The shell of our 8 mm stepper is two like cups, rim to rim, which also carry flux. Datum: the axis and the rim plane; the closed end's outer face is 3.8 mm away. Inside, against the rim plane, lies a steel yoke 7.36 mm across. Its five pole teeth, one 9° clockwise of the terminals as you look into the open cup, are 2.3 mm high on a 4.4 mm bore, and this cup needs five more midway between them. The magnet is 4.1 mm. A bobbin 7.3 mm across ends 3.4 mm from the rim plane. On one side a terminal block 4.4 mm wide, 0.75 mm to each side of the rim plane, comes out with coil wires beside it, and two yoke lugs 5.5 mm across locate the cup. A plastic star 5.95 mm across is pressed into the closed end, between the teeth. The cups are laser-spotted together at the rim. One million cups a year.

Flux and enclosure want the same thing, a closed steel shell, so I draw the cup from 0.3 mm soft galvanised strip: 8 mm outside, 7.4 mm inside, with a 0.45 mm corner. The bobbin has 0.1 mm free at the bottom.

The five teeth come from the metal of the bottom itself. They are pierced as a star in the drawn cup and wiped inward, 2.3 mm high on the 4.4 mm bore. They mesh with the yoke's by 0.8 mm and leave 0.15 mm to the magnet. Between them the opening is 5.9 mm, which grips the plastic star by 0.05 mm.

A notch in the rim, 5.6 mm wide and 1.3 mm deep, lets the terminal block out with 0.55 mm beside it for the wires. Its edges fit the yoke's lugs within 0.1 mm, so the teeth line up without a jig. Small hollows in the rim, three on each side, take the laser spots.

CAD program (FreeCAD, mm):

```python
"""Stator cup. z = 0 is the closed end's outer face, the rim plane is at z = 3.8, and the terminals come out on +x."""

import math
import FreeCAD as App
import Part
from FreeCAD import Vector

CAN_D = 8
CUP_L, CUP_R = 3.8, 0.45
YOKE_T = 0.3  # cups and inner yokes
WINDOW_W, WINDOW_DEPTH, WINDOW_R = 5.6, 1.3, 0.3
SPOT_R, SPOT_DEPTH, SPOT_PITCH = 0.4, 0.12, 9  # craters of the laser spots, 9 degrees apart; coined into the rims
BORE = 4.4  # across the claws
CLAWS = 5  # on each yoke: 10 poles, 20 steps of 18 degrees
POLE = 180 / CLAWS
YOKE_PHASE = POLE / 4  # turned end for end, a yoke stands half a pole from its twin
CUP_PHASE = POLE - YOKE_PHASE
CLAW_H, CLAW_ROOT, CLAW_TIP, CLAW_BEND = 2.3, 1.5, 0.25, 0.25  # as long as the centre hole's metal gives: the combs mesh by 0.8
CLAW_KNEE = YOKE_T + CLAW_BEND  # where a claw's bend ends
CLAW_FOOT = BORE / 2 + CLAW_KNEE  # where a claw's bend starts
OPENING_D = 5.9  # between the claws


def step(point, heading, length):
    """The point that lies length further on along heading."""
    return point[0] + length * math.cos(math.radians(heading)), point[1] + length * math.sin(math.radians(heading))


def polar(shape, phase):
    """Copies of shape around the z axis, one for each claw."""
    return [shape.rotated(Vector(0, 0, 0), Vector(0, 0, 1), phase + k * 360 / CLAWS) for k in range(CLAWS)]


def yz_face(x, points):
    """The face through (y, z) points on the plane at x."""
    return Part.Face(Part.makePolygon([Vector(x, y, z) for y, z in points + points[:1]]))


def can(inset):
    """The cup's outline as a solid, its wall and floor moved in by inset."""
    body = Part.makeCylinder(CAN_D / 2 - inset, CUP_L - inset, Vector(0, 0, inset))
    floor_edges = [e for e in body.Edges if abs(e.CenterOfMass.z - inset) < 1e-4]
    return body.makeFillet(CUP_R - inset, floor_edges)


def claw():
    """One pole tooth on the +x side, bent up from a plate that lies on z = 0."""
    root, tip, knee = CLAW_ROOT / 2, CLAW_TIP / 2, CLAW_KNEE
    foot = yz_face(CLAW_FOOT, [(-root, 0), (root, 0), (root, YOKE_T), (-root, YOKE_T)])
    bend = foot.revolve(Vector(CLAW_FOOT, 0, knee), Vector(0, 1, 0), 90)
    blade = yz_face(BORE / 2, [(-root, knee), (root, knee), (tip, CLAW_H), (-tip, CLAW_H)])
    return bend.fuse(blade.extrude(Vector(YOKE_T, 0, 0)))


def claw_opening(phase):
    """What is left of a yoke's centre hole once the claws stand up."""
    opening = Part.makeCylinder(OPENING_D / 2, YOKE_T)
    root = Part.makeBox(CLAW_ROOT, CLAW_ROOT, YOKE_T, Vector(CLAW_FOOT, -CLAW_ROOT / 2, 0))
    return opening.cut(polar(root, 0)).rotated(Vector(0, 0, 0), Vector(0, 0, 1), phase)


def weld_spots():
    return [Vector(*step((0, 0), side + k * SPOT_PITCH, CAN_D / 2 + SPOT_R - SPOT_DEPTH), CUP_L) for side in (-90, 90) for k in (-1, 0, 1)]


def window():
    """The notch in a cup's rim through which the terminal block comes out."""
    notch = Part.makeBox(CAN_D / 2, WINDOW_W, 2 * WINDOW_DEPTH, Vector(BORE / 2, -WINDOW_W / 2, CUP_L - WINDOW_DEPTH))
    return notch.makeFillet(WINDOW_R, [e for e in notch.Edges if e.BoundBox.XLength > CAN_D / 4])


cup = can(0).cut(can(YOKE_T))
cup = cup.cut(claw_opening(CUP_PHASE))
cup = cup.multiFuse(polar(claw(), CUP_PHASE)).removeSplitter()
cup = cup.cut(window())
cup = cup.cut([Part.makeSphere(SPOT_R, spot) for spot in weld_spots()])

result = cup
Part.show(result)
```
